- One of six posts that hold a battery plate 35 mm above the hub of a camera aircraft.
- Datum: the post's axis and its lower end face.
- The hub plate below and the battery plate above are each 2 mm thick, with 3.2 mm holes on the axis.
- An M3 screw comes through each plate and reaches 3 to 4 mm into the post.
- The post must be held still with a spanner while its second screw is tightened.
- Neighbouring screw heads leave a radius of 8 mm free round the axis.
- Load: at most half of a 2 kg battery at 3 g, about 30 N.
- Outdoor use, 9,000 a year.

A post that must be held with a spanner is best cut from hexagon bar: the flats are there already and only the ends need work. I choose 7 mm bar in 6061-T6, turned to 35 mm and anodised. Its corners reach 4 mm from the axis, half of the free radius.

Each end is drilled 9 mm deep and tapped M3 for 6 mm. The longest screw reaches 4 mm, so it cannot run out of thread before its head seats. The middle stays solid.

The end corners are turned off at 30 degrees, down to a flat face of 6.4 mm, and each thread starts with a 0.3 mm chamfer. Thirty newtons do not decide any size here; the screw and the spanner do.

The part in build123d (millimetres):

```python
"""Long post."""

import math
from build123d import *

M3 = (3, 5.5, 2.5)
M3_PITCH = 0.5
LEAD_IN = 0.5
POST_AF = 7
LONG_POST_L = 35
POST_TAP, POST_DRILL = 6, 9  # depths in the long post
POST_CHAMFER = 0.3


def hexagon_bar(across_flats, height, end_d):
    """A length of hexagon bar whose corners are turned off at 30 degrees, down to end_d."""
    corner = across_flats / math.sqrt(3)
    drop = (corner + LEAD_IN - end_d / 2) * math.tan(math.radians(30))
    with BuildPart() as bar:
        with BuildSketch():
            RegularPolygon(corner, 6)
        extrude(amount=height)
        with BuildSketch(Plane.XZ):
            Polygon((0, 0), (end_d / 2, 0), (corner + LEAD_IN, drop), (corner + LEAD_IN, height - drop), (end_d / 2, height), (0, height), align=None)
        revolve(axis=Axis.Z, mode=Mode.INTERSECT)
    return bar.part


POST_FACE_D = POST_AF - 2 * POST_CHAMFER

tap_r, drill_r = M3[0] / 2, (M3[0] - M3_PITCH) / 2
point = drill_r / math.tan(math.radians(59))
with BuildPart() as post:
    add(hexagon_bar(POST_AF, LONG_POST_L, POST_FACE_D))
    with BuildSketch(Plane.XZ):
        Polygon((0, 0), (tap_r + POST_CHAMFER, 0), (tap_r, POST_CHAMFER), (tap_r, POST_TAP), (drill_r, POST_TAP),
                (drill_r, POST_DRILL), (0, POST_DRILL + point), align=None)
        mirror(about=Plane.XZ.offset(-LONG_POST_L / 2))
    revolve(axis=Axis.Z, mode=Mode.SUBTRACT)  # M3 in each end

result = post.part
```
